- A drone's flight controller stands on four soft mounts. With its spacers and screws it weighs about 20 g, too little for the mounts to filter the rotors.
- This part adds the missing mass. No more than a tenth of the blades' shaking, 112 Hz in hover, may reach the board.
- Mounts: 0.5 N/mm each, 8 mm across, M3, at (±17, ±15.5) mm from the board's centre.
- The part lies on the mounts. Spacers 3 mm high stand on it and carry the board.
- A radio plug hangs from the board's centre and passes down through the part.
- Inside a vented hull, some damp; a compass sits about 80 mm above.
- Needed: 200 a year.

For a tenth to get through at 112 Hz, damping left aside, the mounts must ring near 34 Hz. With 4 x 0.5 = 2 N/mm that takes 2,000 / (2π x 34)² = 0.044 kg, so the part has to add about 25 g.

A plate of 44 x 41 mm just covers the mounts, with 1 mm beyond their edges. In 304 stainless, 2 mm thick, it weighs 25 g. Aluminium would have to be nearly 6 mm thick for the same mass. Annealed 304 is also hardly magnetic, which mild steel under a compass is not.

The plug hangs in a 16 x 12 mm window in the middle, so the mass stays centred on the four mounts. The holes are 3.4 mm, for M3. It is laser-cut and deburred; stainless needs no coating here.

CAD program (build123d, mm):

```python
"""Flight weight. It rides under the flight controller and slows its mounts; the radio's plug hangs in its window."""

import math
from build123d import *

CLEAR = {2: 2.4, 2.5: 2.9, 3: 3.4, 4: 4.5}  # clearance holes, ISO 273 medium
FLIGHT_WEIGHT = (44, 41, 2)
WEIGHT_WINDOW = (16, 12)
FLIGHT_SCREWS = [(x, y) for x in (-17, 17) for y in (-15.5, 15.5)]


def rod(d, z0, z1, spots=((0, 0),), plane=Plane.XY, mode=Mode.ADD, taper=0):
    """Cylinders square to a plane, from z0 to z1; with a taper they narrow toward z1."""
    way = plane.z_dir * math.copysign(1, z1 - z0)
    end = d / 2 - abs(z1 - z0) * math.tan(math.radians(taper))
    places = [Plane(plane.from_local_coords((x, y, z0)), x_dir=plane.x_dir, z_dir=way) for x, y in spots]
    add([Solid.make_cone(d / 2, end, abs(z1 - z0), p) if taper else Solid.make_cylinder(d / 2, abs(z1 - z0), p) for p in places], mode=mode)


def bore(d, z0, z1, spots=((0, 0),), plane=Plane.XY, taper=0):
    rod(d, z0, z1, spots, plane, Mode.SUBTRACT, taper)


with BuildPart() as weight:
    with BuildSketch():
        RectangleRounded(*FLIGHT_WEIGHT[:2], 3)
        RectangleRounded(*WEIGHT_WINDOW, 2, mode=Mode.SUBTRACT)
    extrude(amount=FLIGHT_WEIGHT[2])
    bore(CLEAR[3], 0, FLIGHT_WEIGHT[2], FLIGHT_SCREWS)

result = weight.part
```
